The search kit on a drone's roof needs its upper housing. It closes over a metal base, holds down the lamp axle and carries the loudspeaker.

Datum: middle of the lamp axle; y to the rear, z up. The base ends at z = 0 with an outline of x = -36 to 36 and y = -13 to 50.
- Axle: 6 mm, in two bearings of 10 x 3 mm whose inner faces lie at x = 53 each side. The base holds their lower halves.
- Base threads, M2, at (±28.5, 43.1) and (±18, -6.5).
- Gears: two of 19.2 mm diameter, at y = 0 and 17.7, from x = -33.3 to -27.8. The servo beside them reaches z = 5.9.
- Speaker can: stands on z = 7.5, with screws at (±12, 43). Plugs up to 8 mm pass into it at (9.5, 30).
- Horn: axis at z = 22.5; it needs support near y = -10, where it is about 24 mm wide and 21 mm high.

Rain and sun. 10,000 a year.

Splitting the housing at the axle's centre lets the axle drop in complete with gear and bearings, so this cover forms the upper half of each bearing seat. Half-tubes reach out to x = 57.5 on both sides, braced by gussets.

It is moulded in PC-ABS with 1.5 mm walls and draws straight up. Plain PC-ABS chalks and turns brittle in the sun, so the grade must be UV-stabilised. The roof lies at z = 7.5, just over the servo. Only the gears need more, so a narrow hump rises to 12.3 over them instead of the whole roof.

Four posts reach down to the base's threads. Their M2 heads sit in deep counterbores on 2 mm of plastic, which keeps the screws short. Two smaller bosses take tapping screws for the speaker can, and an 8.5 mm hole lets the plugs through.

The horn is long and would rock on its throat alone. Two thin saddles, 4 mm apart, are shaped to the horn's underside, where it is bonded. They rise just over 4 mm from the roof in the middle and about 6 mm at their ends.

The part in FreeCAD (millimetres):

```python
"""Kit cover. The brief's datum, the middle of the lamp axle, lies at (0, -112, 189) here; the axes point the same way."""

import math
import FreeCAD as App
import Part
from FreeCAD import Vector

WALL = 1.5                      # moulded shells
INSIDE_R = 0.8                  # in the corners between their walls
LAMP_Y = -112
LAMP_Z = 189
LAMP_BEARING_X = 53
KIT_TOP, KIT_HALF, KIT_FRONT, KIT_BACK = 196.5, 36, -125, -62
KIT_SCREWS = [(s * x, y) for x, y in ((28.5, -68.9), (18, -118.5)) for s in (-1, 1)]
GEAR_MODULE = 0.8
GEAR_TEETH = 22
SERVO_Y = LAMP_Y + GEAR_MODULE * GEAR_TEETH + 0.1
HORN_Z, HORN_Y, HORN_L, MOUTH, THROAT_R = 211.5, -92, 96, (37, 19.5), 9.5
SADDLES = (-123.5, -119.5)
SERVO_X = -27
CAN_FEET = [(-12, -69), (12, -69)]
CAN_WIRE, CAN_WIRE_D = (9.5, HORN_Y + 10), 8.5  # the plugs of speaker and strobe pass here


def outline(rect, r=0, inset=0, z=0, even=False):
    """A rectangle (x0, x1, y0, y1) with round corners, drawn in by inset, at height z; even keeps the radius as given."""
    x0, x1, y0, y1 = rect
    x0, x1, y0, y1 = x0 + inset, x1 - inset, y0 + inset, y1 - inset
    if not r:
        return Part.makePolygon([Vector(x, y, z) for x, y in ((x0, y0), (x1, y0), (x1, y1), (x0, y1), (x0, y0))])
    if not even:
        r -= inset
    c = r * (1 - math.sqrt(0.5))
    # start, middle and end of each corner's arc
    p = [Vector(x, y, z) for x, y in (
        (x0, y0 + r), (x0 + c, y0 + c), (x0 + r, y0),
        (x1 - r, y0), (x1 - c, y0 + c), (x1, y0 + r),
        (x1, y1 - r), (x1 - c, y1 - c), (x1 - r, y1),
        (x0 + r, y1), (x0 + c, y1 - c), (x0, y1 - r))]
    edges = []
    for k in range(0, 12, 3):
        edges.append(Part.Arc(p[k], p[k + 1], p[k + 2]).toShape())
        edges.append(Part.LineSegment(p[k + 2], p[(k + 3) % 12]).toShape())
    return Part.Wire(edges)


def tier(rect, r, *levels):
    """A drafted body: one outline at each level (height, inset)."""
    return Part.makeLoft([outline(rect, r, inset, z) for z, inset in levels], True, True)


def hollow(rect, r, *levels):
    """The room in a moulded tier: it is open at its first level, and all its other corners are round."""
    room = Part.makeLoft([outline(rect, r - WALL, inset, z, even=True) for z, inset in levels], True, True)
    top = levels[-1][0]
    return room.makeFillet(INSIDE_R, [e for e in room.Edges if e.BoundBox.ZMin > top - 0.01])


def rib(x0, x1, y0, y1, root, tip, draft=0.6):
    """A drafted rib or pad; the sizes hold at its root."""
    return tier((x0, x1, y0, y1), 0, (root, 0), (tip, abs(tip - root) * slope(draft)))


def turned(profile):
    """A body of revolution about the lamp axle from its section, as (radius, x)."""
    points = [Vector(x, LAMP_Y, LAMP_Z - r) for r, x in profile]
    section = Part.Face(Part.makePolygon(points + points[:1]))
    return section.revolve(Vector(0, LAMP_Y, LAMP_Z), Vector(1, 0, 0), 360)


def rod(d, at, along, length, draft=0):
    """A round boss or core pin; draft narrows it along its length."""
    if draft:
        return Part.makeCone(d / 2, d / 2 - length * slope(draft), length, Vector(*at), along)
    return Part.makeCylinder(d / 2, length, Vector(*at), along)


def slope(degrees):
    return math.tan(math.radians(degrees))


UP, DOWN = Vector(0, 0, 1), Vector(0, 0, -1)
SIDES = (-1, 1)


def axle_way():
    """The lamp axle's bore, with the seats of its bearings."""
    seat = [(4.2, LAMP_BEARING_X), (5, LAMP_BEARING_X), (5, LAMP_BEARING_X + 3), (4.2, LAMP_BEARING_X + 3), (4.2, LAMP_BEARING_X + 6)]
    return turned([(0, -seat[-1][1]), *((r, -x) for r, x in reversed(seat)), *seat, (0, seat[-1][1])])


def kit_half(far):
    """Half of the kit's housing, from the lamp axle's height to far, with the axle's tubes and bearing seats."""
    plan = (-KIT_HALF, KIT_HALF, KIT_FRONT, KIT_BACK)
    hump = (-KIT_HALF + 0.3, SERVO_X + 1.5, KIT_FRONT + 0.4, SERVO_Y + 12.5)
    end = LAMP_BEARING_X + 4.5

    body = tier(plan, 4, (LAMP_Z, 0), (far, 0.3))
    parts = [tier(hump, 3, (far - 3, 0), (LAMP_Z + 12.3, 0.2))]
    parts.append(turned([(0, -end), (6.3, -end), (7, -end + 1), (7.2, -30), (7.2, 30), (7, end - 1), (6.3, end), (0, end)]))
    for s in SIDES:  # gussets
        corners = [(s * (KIT_HALF - 1), LAMP_Y + 5), (s * (end - 2), LAMP_Y + 5), (s * (KIT_HALF - 1), LAMP_Y + 26)]
        points = [Vector(x, y, LAMP_Z - 1.2) for x, y in corners]
        parts.append(Part.Face(Part.makePolygon(points + points[:1])).extrude(Vector(0, 0, 2.4)))
    half = body.multiFuse(parts).removeSplitter()

    half = half.cut(Part.makeBox(140, 90, 20, Vector(-70, -140, LAMP_Z - 20)))
    half = half.cut(hollow(plan, 4, (LAMP_Z - 1, WALL), (far - WALL, WALL + 0.3)))
    half = half.cut(hollow(hump, 3, (far - 3, WALL), (LAMP_Z + 12.3 - WALL, WALL + 0.2)))
    return half.cut(axle_way()).removeSplitter()


def horn_form(w):
    """From a round throat to a mouth with round corners, flaring ever faster."""
    sections, count = [], 10
    for k in range(count + 1):
        t = k / count
        a = THROAT_R + (MOUTH[0] - THROAT_R) * (0.12 * t + 0.88 * t ** 2.3) - w * (1 + 0.15 * t * t)
        b = THROAT_R + (MOUTH[1] - THROAT_R) * (0.2 * t + 0.8 * t ** 2.2) - w
        power = 2 / (2 + 1.7 * t * t)
        points = []
        for j in range(24):
            u = math.pi * j / 12
            c, s = round(math.cos(u), 9), round(math.sin(u), 9)
            x = a * math.copysign(abs(c) ** power, c)
            z = b * math.copysign(abs(s) ** power, s)
            points.append(Vector(x, HORN_Y - 2 - t * HORN_L, HORN_Z + z))
        curve = Part.BSplineCurve()
        curve.interpolate(Points=points, PeriodicFlag=True, Parameters=[float(j) for j in range(25)])
        sections.append(Part.Wire([curve.toShape()]))
    return Part.makeLoft(sections, True, False, False, 8)


cover = kit_half(KIT_TOP)
cover = cover.multiFuse([rib(-7, 7, y - 0.8, y + 0.8, KIT_TOP - 0.5, KIT_TOP + 8) for y in SADDLES])
cover = cover.cut(horn_form(-0.05))  # the horn is bonded into both saddles

bosses = [rod(6.5, (x, y, KIT_TOP - 1), DOWN, KIT_TOP - 1 - LAMP_Z, 1) for x, y in KIT_SCREWS]
bosses += [rod(4.6, (x, y, KIT_TOP - 1), DOWN, 5, 1) for x, y in CAN_FEET]
cover = cover.multiFuse(bosses).removeSplitter()

for x, y in KIT_SCREWS:
    cover = cover.cut(rod(4.3, (x, y, LAMP_Z + 2), UP, 8, -0.6))
    cover = cover.cut(rod(2.5, (x, y, LAMP_Z - 1), UP, 4))
for x, y in CAN_FEET:
    cover = cover.cut(rod(1.7, (x, y, KIT_TOP + 1), DOWN, 9))
cover = cover.cut(rod(CAN_WIRE_D, (*CAN_WIRE, KIT_TOP + 1), DOWN, 4))

result = cover.removeSplitter()
Part.show(result)
```
